A loaded storage cabinet stands on four castors, but its floor is only 1.21 mm sheet. This beam crosses under the floor and takes one pair of castors.

- The floor is an upturned tray: 895.2 mm between its side flanges, 16.8 mm deep inside, with an inside bend radius of 1.2 mm. The side flanges are joined to the cabinet's walls.
- The beam's underside must be flush with the flanges' edges.
- Castor plates, 70 mm along the beam and 90 mm across it, are welded below, centred 388 mm either side of the middle. At the rear they are centred on the beam; at the front they lie 30 mm forward and also rest on a door rail.
- Each castor pushes up with as much as 1,800 N. Its wheel may swivel 20 mm inward.
- Yearly need: 600.

The weight comes down the walls and the wheels push up as much as 81 mm further in, so the beam sees 1,800 N x 81 mm = 146 N·m. With only 16.8 mm of height, an open section is weak. I fold a channel with its legs up, and the floor welded across them makes it a box.

In 2.66 mm 304 and 80 mm wide, with the floor above it, the section modulus is about 1,750 mm³ and the stress 83 MPa. At the rear, 80 mm also leaves 5 mm of castor plate on either side for a weld.

The channel is 894.6 mm long, which leaves a 0.3 mm weld gap at each end. There it joins the side flanges and hands over the load. The legs' upper corners are cut off by 3 mm to clear the floor's bend, and the openings vent the hollow.

CAD program (FreeCAD, mm):

```python
"""Base channel. Its ends are welded to the floor's side flanges, which take the castors' load into the walls."""

import FreeCAD as App
import Part
from FreeCAD import Vector

W = 900
T = 1.21
HEAVY_T = 2.66
FLANGE = 18
INNER = W / 2 - T
CHANNEL_W = 80
CHANNEL_GAP, CHANNEL_SNIPE = 0.3, 3  # weld gap at each end; the legs' cut corners clear the floor's bend and vent the hollow


def channel(width, depth, length, t=T):
    """A channel on its back, along X."""
    outer = Part.makeBox(length, width, depth, Vector(-length / 2, -width / 2, 0))
    hollow = Part.makeBox(length, width - 2 * t, depth, Vector(-length / 2, t - width / 2, t))
    shape = outer.cut(hollow)
    # bends: inside radius t, outside radius 2 t
    for z, radius in ((0, 2 * t), (t, t)):
        bends = [e for e in shape.Edges
                 if abs(e.CenterOfMass.z - z) < 1e-4 and abs(e.Length - length) < 1e-4]
        shape = shape.makeFillet(radius, bends)
    return shape


depth = FLANGE - T
length = 2 * (INNER - T - CHANNEL_GAP)
body = channel(CHANNEL_W, depth, length, t=HEAVY_T)

corners = [e for e in body.Edges
           if abs(e.CenterOfMass.z - depth) < 1e-4 and abs(abs(e.CenterOfMass.x) - length / 2) < 1e-4]
result = body.makeChamfer(CHANNEL_SNIPE, corners)
Part.show(result)
```
